- Carries a robot's hand between two cheeks and houses its gears (in oil) and two belts (dry).
- Datum: wrist centre; x toward the elbow, y along the bend axis.
- Roll reducer: face x = 354, twelve M10 on 108 mm; central sleeve 64 mm, head 80 mm; twenty screw heads on 182 mm stand 9 mm proud of its face.
- Bend reducer: face y = −105, twenty M8 on 172 mm, through a cap with an 80 mm spigot.
- Far bearing: 125 mm outside, y = 98 to 111.
- Two gear cartridges, 62 mm, along y at x = 182 and 253, shimmed at y = 110.5.
- Belts: y = 117 to 177, rims 108 mm; M6 tensioners at x = 89 and 146, z = −45.
- Hand: snout 188 mm wide, swings ±125° onto two M8 buffers, 10 mm high.
- Gauges: M12 at x = 111, seat y = −127; arm pad at x = 332, y = 133.
- 2,400 N m about either axis; 800 a year.

Two cheeks, a gear room and a belt room in one body call for a casting. A356 keeps the weight at the arm's end low, and sand casting over one core suits 800 a year. The casting is then milled from several sides.

The near cheek is 35 mm thick and clamped between reducer and cap. At 2,400 N m each of its twenty screws has to hold 2,400 / 0.086 / 20 = 1.4 kN by friction.

The far cheek grows into a belt casing with 14 mm walls, wide enough for the cover's M5 screws. Its cover face lies at y = 185, 8 mm beyond the belts' space. The cartridges plug the openings between belts and gears, so the oil stays off the belts. The gear room has an M16 plug above and another below.

The crotch is a wedge whose faces lie 102 mm from the bend axis. The snout's half width is 94 mm, so the buffers meet it before the castings do. The wall between crotch and gear room is 10 mm thick, which keeps it 2 mm from the teeth of the gear on the cartridge at x = 182; at 12 mm the gap would be 0.15 mm, too little beside a cast face. The buffers' M8 holes go 20 mm deep with their drill points: they would break through that wall by 10 mm, and oil would leak out along the studs. So a rib in the gear room, 24 mm wide, makes the wall 25 mm thick behind the buffers, and 5 mm of metal closes each hole. The rib ends 6.5 mm short of that gear's teeth.

The part in build123d (millimetres):

```python
"""Wrist fork."""

import math
from collections import namedtuple
from functools import cache
from build123d import *

FOREARM_L = 1100
STOCK, DRAFT, LEAD = 4, 2, 0.5  # machining stock, draft in degrees, lead-in chamfer
PITCH = {3: 0.5, 4: 0.7, 5: 0.8, 6: 1, 8: 1.25, 10: 1.5, 12: 1.75, 16: 2, 20: 2.5, 24: 3, 36: 3}
CLEAR = {3: 3.4, 4: 4.5, 5: 5.5, 6: 6.6, 8: 9, 10: 11, 12: 13.5, 16: 17.5, 20: 22, 24: 26}  # ISO 273 medium
KEY_W = 5
KEY_SUNK = 3
GAUGE_REACH = 22
GAUGE_GAP = 2
Reducer = namedtuple("Reducer", "length case rim rim_at rim_t spigot rim_circle rim_screw rim_count out out_t out_circle out_screw out_angles bore sink")
WRIST_GEAR = Reducer(74, 200, 238, 49, 15, 180, 218, 10, 16, 194, 16, 172, 8, tuple(range(9, 360, 18)), 42, 0)
ROLL_GEAR = WRIST_GEAR._replace(out_circle=108, out_screw=10, out_angles=tuple(range(15, 360, 30)))  # bolted to the fork from behind
PILOT_DEPTH = 5
CHEEK_BEARING = (100, 125, 13)
ARM_NOSE = -666
NOSE_X = FOREARM_L + ARM_NOSE
HOUSING_RIM = 16
A4_FACE = NOSE_X - HOUSING_RIM - WRIST_GEAR.rim_t - WRIST_GEAR.rim_at
FORK_ROWS = [(0, -136, 125, -91, 91, 0.9, 0.5), (110, -134, 125, -92, 92, 0.9, 0.5), (200, -122, 125, -94, 94, 0.65, 0.5),
             (265, -108, 118, -96, 96, 0.35, 0.35), (310, -100, 104, -97, 97, 0.06, 0.08), (A4_FACE + STOCK, -98, 98, -98, 98, 0, 0)]
PILOT_D, SLEEVE_D = 80, 64
CHEEK_R, CHEEK_Y, A5_FACE, FAR_CHEEK, BELT_FLOOR, BELT_FACE = 98, -140, -105, 98, 111, 185
CASING_R = 92
CASING_END = 310
CASING_HALF = 72
CASING_WALL = 14
CROTCH_ANGLE = 52
CROTCH_OFF = 102
NECK_HEADS = (182, 20)
A5_GAUGE_X = 111
GAUGE_ARM_L, GAUGE_ARM_W, GAUGE_ARM_T = (91, 78), 34, 10  # lengths from screw to gauge (the first is for the arm on this fork), width, thickness
GAUGE_DOWEL, GAUGE_DOWEL_GAP = (5, 16), 22
MITRE_BACK = 42
A5_CROSS_X = 253
A6_CROSS_X = 182
CARTRIDGE_D = 62
CARTRIDGE_SCREWS = 80
TENSIONERS = [(95, 44.5), (140, 44.7)]
TENSIONER_THROW = 6
X, Y, Z = Vector(1, 0, 0), Vector(0, 1, 0), Vector(0, 0, 1)


def sin(angle):
    return math.sin(math.radians(angle))


def cos(angle):
    return math.cos(math.radians(angle))


def tan(angle):
    return math.tan(math.radians(angle))


def polar(radius, angle):
    return radius * cos(angle), radius * sin(angle)


def at(x=0, y=0, z=0, way=Z):
    """A place whose own z points along way."""
    return Plane((x, y, z), x_dir=Z if way.X else X, z_dir=way).location


def up(height):
    return Pos(0, 0, height)


def ring(place, circle, angles):
    """Places on a bolt circle: at these angles, or so many evenly spaced, half a step off the x axis."""
    if isinstance(angles, int):
        angles = [(k + 0.5) * 360 / angles for k in range(angles)]
    return [place * Pos(*polar(circle / 2, a)) for a in angles]


def pair(place, gap):
    return [place * Pos(i * gap / 2, 0) for i in (-1, 1)]


def rod(place, d, z0, z1):
    return Solid.make_cylinder(d / 2, z1 - z0, Plane(place * up(z0)))


def block(place, w, h, z0, z1):
    return Solid.make_box(w, h, z1 - z0, Plane(place * Pos(-w / 2, -h / 2, z0)))


def boss(place, d, depth, draft=DRAFT):
    """A drafted boss whose face, d across, lies at place."""
    return Solid.make_cone(d / 2 + depth * tan(draft), d / 2, depth, Plane(place * up(-depth)))


def outline(points, radius=0):
    """A face through these corners, rounded."""
    if sum(a[0] * b[1] - a[1] * b[0] for a, b in zip(points, [*points[1:], points[0]])) < 0:
        points = points[::-1]
    face = Face(Wire.make_polygon(points))
    return face.fillet_2d(radius, face.vertices()) if radius else face


def oblong(w, h, radius=0):
    return outline([(-w / 2, -h / 2), (w / 2, -h / 2), (w / 2, h / 2), (-w / 2, h / 2)], radius)


def pad(place, w, h, depth, radius=8, draft=DRAFT):
    """A drafted pad whose face, w by h, lies at place."""
    more = depth * tan(draft)
    return Solid.make_loft([(place * up(-depth) * oblong(w + 2 * more, h + 2 * more, radius + more)).outer_wire(),
                            (place * oblong(w, h, radius)).outer_wire()], True)


def even(rows, count):
    """Rows at even steps, on curves that pass through the given ones and never overshoot them."""
    gaps = [math.hypot(b[0] - a[0], max(abs(v - u) for u, v in zip(a[1:5], b[1:5]))) for a, b in zip(rows, rows[1:])]
    rates = [[(v - u) / h for u, v in zip(a, b)] for a, b, h in zip(rows, rows[1:], gaps)]
    slopes = [rates[0], *([2 * p * q / (p + q) if p * q > 0 else 0 for p, q in zip(a, b)] for a, b in zip(rates, rates[1:])), rates[-1]]
    for i in range(count):
        s, k = i * sum(gaps) / (count - 1), 0
        while k < len(gaps) - 1 and s > gaps[k]:
            s, k = s - gaps[k], k + 1
        t, h = s / gaps[k], gaps[k]
        yield [(1 + 2 * t) * (1 - t) ** 2 * a + t * (1 - t) ** 2 * h * p + t * t * (3 - 2 * t) * b + t * t * (t - 1) * h * q
               for a, b, p, q in zip(rows[k], rows[k + 1], slopes[k], slopes[k + 1])]


def cross_section(x, near, far, low, high, near_full, far_full, pull):
    """Four quarter curves, which lean in from the parting by the draft."""
    mid, edges = (low + high) / 2, []
    for y, z, full, way in ((far, high, far_full, 1), (near, high, near_full, -1), (near, low, near_full, 1), (far, low, far_full, -1)):
        side, crown = Vector(x, y, mid), Vector(x, 0, z)
        if pull == Y:
            corner = Vector(x, y, z - math.copysign(min(abs(y) * tan(DRAFT), abs(z - mid) / 8), z - mid))
        else:
            corner = Vector(x, y - math.copysign(abs(z - mid) * tan(DRAFT), y), z)
        reach, bulge, chord = 0.414 + 0.55 * full, min(1, 0.552 + full), (side + crown) / 2
        poles = [side, side + (corner - side) * reach, chord + (corner - chord) * bulge, crown + (corner - crown) * reach, crown]
        edges.append(Edge.make_bezier(*poles[::way]))
    return Wire(edges)


def sculpted(rows, wall=0, pull=Y, count=24):
    """A smooth solid along x through rows; with a wall, the room inside it."""
    def slope(k, i):
        a, b = rows[max(k - 1, 0)], rows[min(k + 1, len(rows) - 1)]
        return (b[i] - a[i]) / (b[0] - a[0])

    inner = [(r[0], *(r[i] + wall * math.hypot(1, slope(k, i)) * (1 if i % 2 else -1) for i in range(1, 5)), *r[5:]) for k, r in enumerate(rows)]
    return Solid.make_loft([cross_section(*row, pull) for row in even(inner, count)])


Round = namedtuple("Round", "outside inside", defaults=((),))  # two lines of (diameter, z), with z rising


def half_section(shape):
    inside = shape.inside or [(0, shape.outside[0][1]), (0, shape.outside[-1][1])]
    return Plane.XZ * outline([(d / 2, z) for d, z in [*shape.outside, *inside[::-1]]])


Seat = namedtuple("Seat", "name at d high inner fit spigot lead", defaults=(0, False, False, True))  # a round cut that stands on its floor
Flat = namedtuple("Flat", "name at w h high")  # a face-milled field
Holes = namedtuple("Holes", "name places d depth thread fit", defaults=(0, False))
Keyseat = namedtuple("Keyseat", "name at long")  # on the shaft's skin
Groove = namedtuple("Groove", "name at path wide deep")  # for a seal: path is its middle line, on the face
FLAT_R, DRILL_POINT = 25, 140


def tapped(name, places, size, length):
    return Holes(name, places, size, length + 3 * PITCH[size], length)


def spot_faces(name, places, d, high):
    return [Seat(name, place, d, high) for place in places]


def band(path, wide):
    """The strip along a closed line."""
    return Face(path.offset_2d(wide / 2), [path.offset_2d(-wide / 2)])


def cutters(feature):
    """The solids that a feature takes away."""
    def spun(points):
        return Solid.revolve(half_section(Round(points)) if points[0][0] else Plane.XZ * outline([(d / 2, z) for d, z in points] + [(0, points[-1][1])]), 360, Axis.Z)

    if isinstance(feature, Flat):
        return [feature.at * Solid.extrude(oblong(feature.w, feature.h, FLAT_R), Z * feature.high)]
    if isinstance(feature, Groove):
        return [feature.at * up(1) * Solid.extrude(band(feature.path, feature.wide), Z * (-feature.deep - 1))]
    if isinstance(feature, Keyseat):
        ends = [rod(place, KEY_W, -KEY_SUNK, 1) for place in pair(feature.at, feature.long - KEY_W)]
        return [block(feature.at, feature.long - KEY_W, KEY_W, -KEY_SUNK, 1).fuse(*ends)]
    if isinstance(feature, Seat):
        d, top = feature.d, feature.high
        if feature.spigot:
            inside = [(feature.inner, 0), (feature.inner, top)]
            return [feature.at * Solid.revolve(half_section(Round([(d, 0), (d, top)], inside)), 360, Axis.Z)]
        mouth = [(d, top - LEAD), (d + 4 * LEAD, top + LEAD)] if feature.fit and feature.lead else [(d, top)]
        return [feature.at * spun([(d, 0), *mouth])]
    drill = feature.d - PITCH[feature.d] if feature.thread else feature.d
    line = [(0, -feature.depth - (drill <= 25) * drill / 2 / tan(DRILL_POINT / 2)), (drill, -feature.depth)]
    if feature.thread:
        line += [(drill, -feature.thread), (feature.d, -feature.thread)]
    hole = spun([*line, (feature.d, 1)])
    return [place * hole for place in feature.places]


def machine(features):
    """Cuts the features into the part that is being built."""
    add([solid for feature in features for solid in cutters(feature)], mode=Mode.SUBTRACT, clean=False)


def along_x(x, z=0):
    return at(x, 0, z, X)


def along_y(y, x=0, z=0):
    return at(x, y, z, Y)


def out_screws(place, gear):
    return ring(place, gear.out_circle, gear.out_angles)


def housed_in_alloy(bearing):
    """The bore that still grips an outer ring when the aluminium is at 70 C."""
    return round(bearing[1] - 0.006 - 0.0005 * bearing[1], 3)


def gauge_pad_cuts(place):
    return [Seat("gauge arm face", place, GAUGE_ARM_W + 6, STOCK), tapped("gauge arm screw", [place], 8, 17),
            Holes("gauge arm dowels", pair(place, GAUGE_DOWEL_GAP), GAUGE_DOWEL[0], GAUGE_DOWEL[1] / 2 + 1, fit=True)]


def casing_outline(inset):
    r, half, end = CASING_R - inset, CASING_HALF - inset, CASING_END - inset
    with BuildSketch() as casing:
        Circle(r)
        with Locations((end - 34 + inset, half - 34 + inset), (end - 34 + inset, 34 - inset - half)):
            Circle(34 - inset)
        lean = math.degrees(math.atan2(CASING_R - CASING_HALF, CASING_END - 34))
        nose, heel = Vector(polar(r, 90 - lean)), Vector(CASING_END - 34, CASING_HALF - 34) + Vector(polar(34 - inset, 90 - lean))
        add(outline([(nose.X, -nose.Y), (heel.X, -heel.Y), (end, 34 - CASING_HALF), (end, CASING_HALF - 34), (heel.X, heel.Y), (nose.X, nose.Y)]))
    return casing.sketch.face()


def crotch(offset, y0, y1):
    """The room around the crotch's wedge, in which the swing body's snout turns."""
    apex = offset / sin(CROTCH_ANGLE)
    tip = apex + 150 / tan(CROTCH_ANGLE)
    return Solid.extrude(along_y(y0) * outline([(-150, -150), (tip, -150), (apex, 0), (tip, 150), (-150, 150)]), Y * (y1 - y0))


def cartridge_screws(place):
    return ring(place, CARTRIDGE_SCREWS, (90, 270))


def cartridge_cuts(place):
    """The seat of a mitre cartridge; place is the apex of its gear."""
    depth = BELT_FLOOR - MITRE_BACK + 1
    return [Seat("cartridge seat", place * up(BELT_FLOOR - depth), CARTRIDGE_D, depth - SHIM_T, CARTRIDGE_D - 10, True),
            tapped("cartridge screws", cartridge_screws(place * up(BELT_FLOOR - SHIM_T)), 6, 12)]


SHIM_T = 0.5
CROSS_AXES = [along_y(0, x) for x in (A5_CROSS_X, A6_CROSS_X)]
BELT_COVER_SCREWS = [*(polar(CASING_R - 7, a) for a in (112, 157, 203, 248)), (CASING_END - 7, 30), (CASING_END - 7, -30),
                     *((x, side * (CASING_R - 7 - x * (CASING_R - CASING_HALF) / (CASING_END - 34))) for x in (40, 115, 190, 265) for side in (-1, 1))]
A5_BUFFERS = [Rot(turn, 0, 0) * Rot(0, -CROTCH_ANGLE, 0) * Pos(132, 0, -CROTCH_OFF) for turn in (0, 180)]
A5_GAUGE = at(A5_GAUGE_X, A5_FACE - GAUGE_REACH, 0, -Y)
GAUGE_ARM_LIFT = GAUGE_GAP + GAUGE_REACH - GAUGE_ARM_T
A4_NOTCH_X = NOSE_X - 11
A4_GAUGE_ARM = along_y(WRIST_GEAR.rim / 2 + GAUGE_ARM_LIFT, A4_NOTCH_X - GAUGE_ARM_L[0]) * Rot(0, 0, -90)
FORK_DRAIN = at(245, 0, -100, -Z)
FORK_PLUG = Pos(238, 0, 100)
TENSIONER_SEATS = [along_y(BELT_FLOOR - SHIM_T) * Pos(*spot) * Rot(0, 0, turn) * Pos(-TENSIONER_THROW, 0) for spot, turn in zip(TENSIONERS, (0, 180))]
FORK_CUTS = [
    Flat("cover face", along_y(BELT_FACE, (CASING_END - CASING_R) / 2), CASING_END + CASING_R + 16, 2 * CASING_R + 12, STOCK + 1),
    *(Seat("cartridge face", axis * up(BELT_FLOOR - SHIM_T), 76, 3, 50) for axis in CROSS_AXES),
    *(seat for axis in CROSS_AXES for seat in spot_faces("ear face", cartridge_screws(axis * up(BELT_FLOOR - SHIM_T)), 24, 3)),
    *cartridge_cuts(CROSS_AXES[0]), *cartridge_cuts(CROSS_AXES[1]),
    Seat("cheek bearing seat", along_y(FAR_CHEEK - 1), housed_in_alloy(CHEEK_BEARING), BELT_FLOOR - FAR_CHEEK - 1, 110, True),
    tapped("cover screws", [along_y(BELT_FACE) * Pos(p) for p in BELT_COVER_SCREWS], 5, 13),
    Seat("cap face", at(0, CHEEK_Y, 0, -Y), 2 * CHEEK_R + 4, STOCK + 1, 66),
    Seat("cap pilot", at(0, A5_FACE + STOCK + 1, 0, -Y), PILOT_D, A5_FACE + STOCK + 1 - CHEEK_Y, 66, True),
    Holes("A5 carrier screws", out_screws(at(0, CHEEK_Y, 0, -Y), WRIST_GEAR), CLEAR[8], A5_FACE - CHEEK_Y + 1),
    Seat("A4 face", along_x(A4_FACE), WRIST_GEAR.out + 10, STOCK + 1, 50),
    Seat("sleeve head", along_x(A4_FACE - PILOT_DEPTH), PILOT_D, PILOT_DEPTH, 50, True),
    Seat("sleeve seat", along_x(A5_CROSS_X + MITRE_BACK - 2), SLEEVE_D, A4_FACE - PILOT_DEPTH - A5_CROSS_X - MITRE_BACK + 2, 50, True),
    tapped("A4 carrier screws", out_screws(along_x(A4_FACE), ROLL_GEAR), 10, 26),
    *spot_faces("tensioner face", TENSIONER_SEATS, 24, 3), tapped("tensioner screws", TENSIONER_SEATS, 6, 15),
    tapped("oil plugs", [FORK_PLUG, FORK_DRAIN], 16, 15), Holes("oil ways", [FORK_PLUG, FORK_DRAIN], 10, 38),
    *spot_faces("scallop", ring(along_x(A4_FACE - 10), *NECK_HEADS), 20, 11),
    tapped("buffer studs", A5_BUFFERS, 8, 15), *gauge_pad_cuts(A4_GAUGE_ARM),
    Seat("gauge pocket", A5_GAUGE, 28, 18), tapped("zero gauge", [A5_GAUGE], 12, GAUGE_REACH + 4)]
CHEEK_FACE = (2 * CHEEK_R + 8, 2 * CHEEK_R + 8)  # the field that is milled on the near cheek's inner side
PLUG_FACE = 44  # and on the bosses of the oil plugs


@cache
def fork_skin():
    with BuildPart() as skin:
        add(sculpted(FORK_ROWS, pull=Z, count=16))
        add(rod(at(0, 0, 0, -Y), 2 * CHEEK_R, 90, STOCK - CHEEK_Y))
        extrude(along_y(70) * casing_outline(0), BELT_FACE + STOCK - 70, Y)
        add([boss(place * up(STOCK - 1), 33, 23, 10) for place in (FORK_PLUG, FORK_DRAIN)])
        add([pad(at(A5_GAUGE_X + 6, CHEEK_Y, 0, -Y), 36, 62, 14, 16, 10), pad(A4_GAUGE_ARM * Pos(0, -19, STOCK - 1), GAUGE_ARM_W, 54, 43, 4, 1)])
    return skin.part


@cache
def fork_room():
    with BuildPart() as gears:
        extrude(up(-66) * outline([(140, -102), (220, -96), (A5_CROSS_X + MITRE_BACK + 2, -52), (A5_CROSS_X + MITRE_BACK + 2, 60), (250, 84), (140, 84)], 10), 132)
        add(crotch(CROTCH_OFF + 10, -150, 150), mode=Mode.SUBTRACT)  # the wall, clear of the gear's teeth
        add(crotch(CROTCH_OFF + 25, -12, 12), mode=Mode.SUBTRACT)  # the rib that closes the buffers' holes
        add([rod(axis, CARTRIDGE_D + 22, MITRE_BACK + 1, 100) for axis in CROSS_AXES], mode=Mode.SUBTRACT)
    with BuildPart() as belts:
        extrude(along_y(BELT_FLOOR - 2) * casing_outline(CASING_WALL), 80, Y)
        add([rod(axis, 74, 100, BELT_FLOOR + 2) for axis in CROSS_AXES], mode=Mode.SUBTRACT)
        add([rod(place, 20, 100, BELT_FLOOR + 2) for axis in CROSS_AXES for place in cartridge_screws(axis)], mode=Mode.SUBTRACT)
        add([rod(place, 20, -10, 2 + SHIM_T) for place in TENSIONER_SEATS], mode=Mode.SUBTRACT)
    with BuildPart() as room:
        add(crotch(CROTCH_OFF, A5_FACE - 1, FAR_CHEEK))
        add(rod(along_y(A5_FACE), 2 * CHEEK_R - 2, -2, STOCK - 1), mode=Mode.SUBTRACT)
        add([gears.part, belts.part])
        add([rod(axis, CARTRIDGE_D - 2 * STOCK, 30, 130) for axis in CROSS_AXES])
        add([rod(along_y(0), CHEEK_BEARING[1] - 2 * STOCK, 90, 130), rod(along_y(0), PILOT_D - 2 * STOCK, -160, -90)])
        add(rod(along_x(0), SLEEVE_D - 2 * STOCK, 280, A4_FACE + 20))
    return room.part


with BuildPart() as fork:
    add(fork_skin())
    add(fork_room(), mode=Mode.SUBTRACT, clean=False)
    add([block(along_y(A5_FACE), *CHEEK_FACE, 0, 20), *(block(place, PLUG_FACE, PLUG_FACE, 0, STOCK) for place in (FORK_PLUG, FORK_DRAIN))], mode=Mode.SUBTRACT, clean=False)
    machine(FORK_CUTS)

result = fork.part
```
